Needed: 200 gears a year that turn the hollow input of a robot's first-axis reducer. Heights are from the input's seat face.

- Input: a spigot of Ø57.96, 6 mm high; six M4 threads on Ø72. Cables pass through its Ø54 bore, which must stay open.
- Mating pinion: module 2, 27 teeth, 20° pressure angle, 100 mm centre distance, teeth from −1 to 17 mm.
- Ratio to the pinion: about 2.7.
- Chamber round the gear: Ø176, 21 mm high.
- Torque: 38 N m at peak, in both directions, up to about 1,030 rpm.
- Play between the teeth: about 0.16 mm for the pair, shared equally, to allow for seat tolerances and heat treatment.
- It runs in the reducer's grease.

With 27 teeth on the pinion, module 2 and 100 mm centres, the gear must have 73 teeth, which gives 2.70:1. Its outside diameter is 150 mm and clears the chamber by 13 mm all round.

The tooth force is 38 N m / 73 mm = 520 N. Over a 16 mm face that is 520 / (16 × 2) = 16 MPa before the form factor, so strength is no problem. Wear is, because the gear runs fast and reverses often. I therefore take quenched and tempered 42CrMo4, hob the teeth and harden them by induction. I don't grind them. Each tooth is cut 0.08 mm thin, which is this gear's half of the play.

The 58 mm bore centres on the spigot. Six M4 screws at about 4 kN hold 6 × 4 × 0.1 × 36 = 86 N m by friction, even with grease in the joint. Their heads are sunk 5 mm deep, so nothing stands above the gear.

CAD program (build123d, mm):

```python
"""J1 centre gear."""

import math
from typing import NamedTuple
from build123d import *

LEAD = 0.5  # lead-in chamfers
SKIRT_LOW = 205
MODULE = 2
CENTRE_TEETH = 73
GEAR_WIDE = 16
BACKLASH = 0.08


class Cycloid(NamedTuple):
    """A cycloidal reducer; heights run from the seat of its case toward the carrier's face."""
    flange: float
    thick: float
    circle: float
    screw: float
    count: int
    body: float
    back: float
    nose: float
    carrier: float
    tail: float
    face: float
    bore: float
    out_circle: float
    out_screw: float
    out_count: int


CYCLOID_50C = Cycloid(222, 22, 202, 10, 8, 182, -18, 42, 150, -26, 52, 80, 118, 10, 9)


def up(x=0, y=0, z=0):
    return Plane((x, y, z), (1, 0, 0), (0, 0, 1))


def moved(place, plane):
    return Plane(place * plane.location)


def polar(radius, angle):
    return radius * math.cos(math.radians(angle)), radius * math.sin(math.radians(angle))


def ring(circle, count, start=0):
    return [polar(circle / 2, start + 360 * k / count) for k in range(count)]


CUT = Mode.SUBTRACT


def turned(profile, plane=Plane.XY, mode=Mode.ADD):
    """Revolves (diameter, height) or (diameter, height, fillet) corners about the plane's normal."""
    shape = outline([(d / 2, *rest) for d, *rest in profile])
    revolve(Plane(plane.origin, plane.x_dir, -plane.y_dir) * shape, Axis(plane.origin, plane.z_dir), mode=mode)


def prism(shape, start, end, plane=Plane.XY, mode=Mode.ADD):
    extrude(plane.offset(start) * shape, end - start, dir=plane.z_dir, mode=mode)


def outline(corners):
    """A polygon through (u, v) or (u, v, fillet) corners."""
    with BuildSketch() as sketch:
        Polygon(*[c[:2] for c in corners], align=None)
        for u, v, radius in (c for c in corners if len(c) == 3 and c[2]):
            fillet(sketch.vertices().sort_by_distance((u, v, 0))[0], radius)
    return sketch.face()


def involute(teeth):
    """A spur gear of 20 degrees, with a tooth on +X."""
    pitch = MODULE * teeth / 2
    base, root, tip = pitch * math.cos(math.radians(20)), pitch - 1.25 * MODULE, pitch + MODULE
    unrolled = lambda r: math.tan(a := math.acos(base / r)) - a
    half = lambda r: math.degrees((math.pi * MODULE / 2 - BACKLASH) / (2 * pitch) + unrolled(pitch) - unrolled(max(r, base)))
    radii = [root + (tip - root) * k / 5 for k in range(6)]
    with BuildSketch() as sketch:
        with BuildLine():
            for at in (360 * k / teeth for k in range(teeth)):
                for side in (-1, 1):
                    Spline(*[polar(r, at + side * half(r)) for r in radii])
                ThreePointArc(*[polar(tip, at + side * half(tip)) for side in (-1, 0, 1)])
                Line(polar(root, at + half(root)), polar(root, at + 360 / teeth - half(root)))
        make_face()
    return sketch.face()


PITCH = {3: 0.5, 4: 0.7, 5: 0.8, 6: 1, 8: 1.25, 10: 1.5, 12: 1.75, 16: 2}
CLEARANCE = {3: 3.4, 4: 4.5, 5: 5.5, 6: 6.6, 8: 9, 10: 11, 12: 13}
HEAD = {3: 5.5, 4: 7, 5: 8.5, 6: 10, 8: 13, 10: 16}  # ISO 4762
WASHER = {5: (10, 5.3, 1), 8: (16, 8.4, 1.6), 10: (20, 10.5, 2)}  # ISO 7089
DRILL_POINT = 140


class Holes(NamedTuple):
    """Drilled holes below the plane; with a thread, d is its major diameter."""
    name: str
    plane: Plane
    spots: list
    d: float
    depth: float
    thread: float = 0
    blind: bool = False
    sink: tuple = None  # a counterbore's diameter and depth
    reamed: bool = False
    fine: float = 0
    point: float = DRILL_POINT

    @property
    def pitch(self):
        return self.fine or PITCH[self.d]

    @property
    def core(self):
        return round(self.d - self.pitch + 0.01, 1) if self.thread else self.d

    def cut(self):
        steps = [self.sink] * bool(self.sink) + [(self.d, self.thread)] * (0 < self.thread < self.depth)
        steps.append((self.core if self.thread < self.depth else self.d, self.depth))
        profile = [(0, 0)]
        for d, depth in steps:
            profile += [(d, profile[-1][1]), (d, -depth)]
        profile.append((0, -self.depth - self.blind * self.core / 2 / math.tan(math.radians(self.point / 2))))
        with BuildPart() as hole:
            turned(profile)
        add([self.plane.location * Pos(*spot) * hole.part for spot in self.spots], mode=CUT)


class Screws(NamedTuple):
    """Screws of one joint face. The plane is that face and looks toward the heads, which bear at grip, or on washers that lie there."""
    name: str
    link: str
    plane: Plane
    spots: list
    size: float
    length: float
    grip: float
    kind: str = "Screw"
    washers: bool = False

    @property
    def piece(self):
        return f"{self.kind} M{self.size}x{self.length}"

    @property
    def seat(self):
        return self.grip + (WASHER[self.size][2] if self.washers else 0)

    @property
    def thread(self):
        return math.ceil(self.length - self.seat + 2 * PITCH[self.size])

    def tapped(self, through=0):
        if through:
            return Holes(self.name, self.plane, self.spots, self.size, through, through)
        return Holes(self.name, self.plane, self.spots, self.size, self.thread + 2 * PITCH[self.size], self.thread, True)

    def clear(self, thick=0):
        sink = (math.ceil(HEAD[self.size] + 0.5), thick - self.grip) if thick > self.grip else None
        return Holes(self.name, self.plane.offset(thick or self.grip), self.spots, CLEARANCE[self.size], thick or self.grip, sink=sink)


class Turning(NamedTuple):
    """A round piece: (diameter, height) corners of its outside and of its bore, both rising."""
    outside: list
    inside: list = ()

    def add(self):
        turned([*self.outside, *(self.inside[::-1] or [(0, self.outside[-1][1]), (0, self.outside[0][1])])])


def stepped(start, *steps, lead=LEAD):
    """The corners of a shaft with steps of (diameter, up to), chamfered at both ends; a negative lead makes it a bore."""
    corners = []
    for d, end in steps:
        corners, start = corners + [(d, start), (d, end)], end
    (d0, low), (d1, top) = corners[0], corners[-1]
    return [(d0 - 2 * lead, low), (d0, low + abs(lead)), *corners[1:-1], (d1, top - abs(lead)), (d1 - 2 * lead, top)] if lead else corners


def within(place, *features):
    """The features in the frame of a piece that stands at place."""
    back = (place.location if isinstance(place, Plane) else place).inverse()
    return [f._replace(plane=moved(back, f.plane)) for f in features]


def machine(features):
    for feature in features:
        feature.cut()


J1_GEAR = up(z=SKIRT_LOW - CYCLOID_50C.tail + 3)
J1_GEAR_SCREWS = Screws("centre gear", "turret", J1_GEAR, ring(72, 6), 4, 20, 11)
CENTRE_GEAR_BORE = 58
CENTRE_GEAR = Turning(stepped(0, (MODULE * (CENTRE_TEETH + 2), GEAR_WIDE)), stepped(0, (CENTRE_GEAR_BORE, GEAR_WIDE), lead=-LEAD))
CENTRE_GEAR_CUTS = within(J1_GEAR, J1_GEAR_SCREWS.clear(GEAR_WIDE))


def cut_teeth(teeth, start, end):
    with BuildSketch() as gaps:
        Circle(MODULE * (teeth + 4) / 2)
        add(involute(teeth), mode=CUT)
    prism(gaps.sketch, start, end, mode=CUT)


with BuildPart() as part:
    CENTRE_GEAR.add()
    cut_teeth(CENTRE_TEETH, 0, GEAR_WIDE)
    machine(CENTRE_GEAR_CUTS)

result = part.part
```
